Holds a stack of battery plates down inside its case, and shields it below the filling hole. Datum: top centre of the spacer in the stack.

- Spacer: a tenon 8 × 2 mm, 5 mm high, at the centre. The plates' separators end 0.4 mm lower.
- Hold-down: the lid's skirt, underside at 46.9 mm, from 16.4 to 19.4 mm either side of the middle. This height may come out up to 0.5 mm short.
- Case walls 37.9 mm apart here, leaning out 0.5°.
- Live tabs begin 13.5 mm from the middle along the cell's length.
- A round cup, 27 mm across, hangs from the lid down to 20.9 mm. Above 44.9 mm it is 30 mm across.
- Electrolyte must run down and gas rise.
- In a 50 g transport shock the stack pushes up with 625 N.
- Must insulate, in carbonate electrolyte. 100,000 a year.

The only hold-down is 47 mm up and near the walls, with a cup in between. That gives a U: a plate on the spacer and two legs that pass the cup and stand under the skirt. It is injection moulded in polypropylene, which insulates and resists the electrolyte.

It is 24 mm wide, so it stays 1.5 mm clear of the tabs, and 37.1 mm across the legs, 0.4 mm a side off the walls. A slot of 8.4 × 2.4 mm fits the tenon, and four 6 mm holes pass liquid and gas.

The 3 mm legs are 45.9 mm high and end in four pips, 1 mm high, that reach the skirt. Their last millimetre stands beside the wide part of the cup, about 1 mm clear of it. In a short case the pips crush.

The shock sizes the plate. With the load spread and its ends held fast, a plain 3.5 mm plate would see about 36 MPa, and with the load at the middle and the ends free up to 167 MPa at the slot. Polypropylene yields at about 33 MPa, so a plain plate would yield.

The plate therefore has two ribs on top, outside the holes and from leg to leg, 2.5 mm thick and 14 mm high. In the worst case 625 × 34.1 / 4 = 5330 N mm then bends a section of 300 mm³, which gives about 18 MPa. The ribs end 3.4 mm below the cup. They also leave only 28 mm of each leg free, which buckles at about 450 N with both ends hinged; each leg carries 313 N.

The shock still flattens the pips, at 156 N each, and leaves the stack up to 1 mm loose. Pips 2 mm high would leave it up to 2 mm loose, and 1 mm is enough to take up a case 0.5 mm short. The shock still needs a test.

The model, in CadQuery:

```python
"""Top insulator. Lies on the spacer, under the fill hole. Its legs reach the lid's skirt, and hold the stack down."""

from math import radians, tan
import cadquery as cq

HEIGHT = 266
NECK = 45.5  # the case's outside thickness at its top
WALL = 3.3
FLOOR = 3.5
DRAFT = 0.5
LID_T = 3
SKIRT_H = 6
PLAY, LOOSE = 0.2, 0.4  # a side
POS_H = 200
OVERHANG = 1.5
WEB_T = 2
TENON_W = 8
INSULATOR_W, INSULATOR_T, GAS_HOLE, LEG_T, PIP_D, PIP_H = 24, 3.5, 6, 3, 1.6, 1
RIB_T, RIB_H = 2.5, 14  # height above the plate
SLEEVE_T = 0.2
NEGATIVE_H = POS_H + 2 * OVERHANG
CASE_H = HEIGHT - LID_T
STACK_H = NEGATIVE_H + 2 * OVERHANG
STACK_Z = FLOOR + SLEEVE_T
SPACER_H = STACK_H + LOOSE


def slope(angle):
    return tan(radians(angle))


def room(z, play=0):
    """Clear width inside the case at height z above the case's underside."""
    inset = play + (HEIGHT - z) * slope(DRAFT)
    return NECK - 2 * (WALL + inset)


wide, high = room(STACK_Z + SPACER_H, LOOSE), CASE_H - SKIRT_H - PIP_H - STACK_Z - SPACER_H

plate = (
    cq.Workplane("XY")
    .rect(INSULATOR_W, wide - LEG_T)
    .extrude(INSULATOR_T, taper=DRAFT)
    .copyWorkplane(cq.Workplane("XY", origin=(0, 0, INSULATOR_T)))
    .rect(TENON_W + 2 * PLAY, WEB_T + 2 * PLAY)
    .rarray(2 * GAS_HOLE, wide / 2, 2, 2)  # electrolyte runs down and gas rises here
    .circle(GAS_HOLE / 2)
    .cutBlind(-INSULATOR_T, taper=DRAFT)
)
legs = (
    cq.Workplane("XY")
    .rarray(1, wide - LEG_T, 1, 2)
    .rect(INSULATOR_W, LEG_T)
    .extrude(high, taper=DRAFT)
)
ribs = (  # these stiffen the plate against a shock, outside the holes
    cq.Workplane("XY")
    .rarray(INSULATOR_W - RIB_T, 1, 2, 1)
    .rect(RIB_T, wide - LEG_T)
    .extrude(INSULATOR_T + RIB_H, taper=DRAFT)
)
pips = (
    cq.Workplane("XY", origin=(0, 0, high))
    .rarray(INSULATOR_W / 2, wide - LEG_T, 2, 2)
    .eachpoint(cq.Solid.makeCone(PIP_D / 2, PIP_D / 4, PIP_H))  # these crush in a short case
)

result = plate.union(legs).union(ribs).union(pips)
```
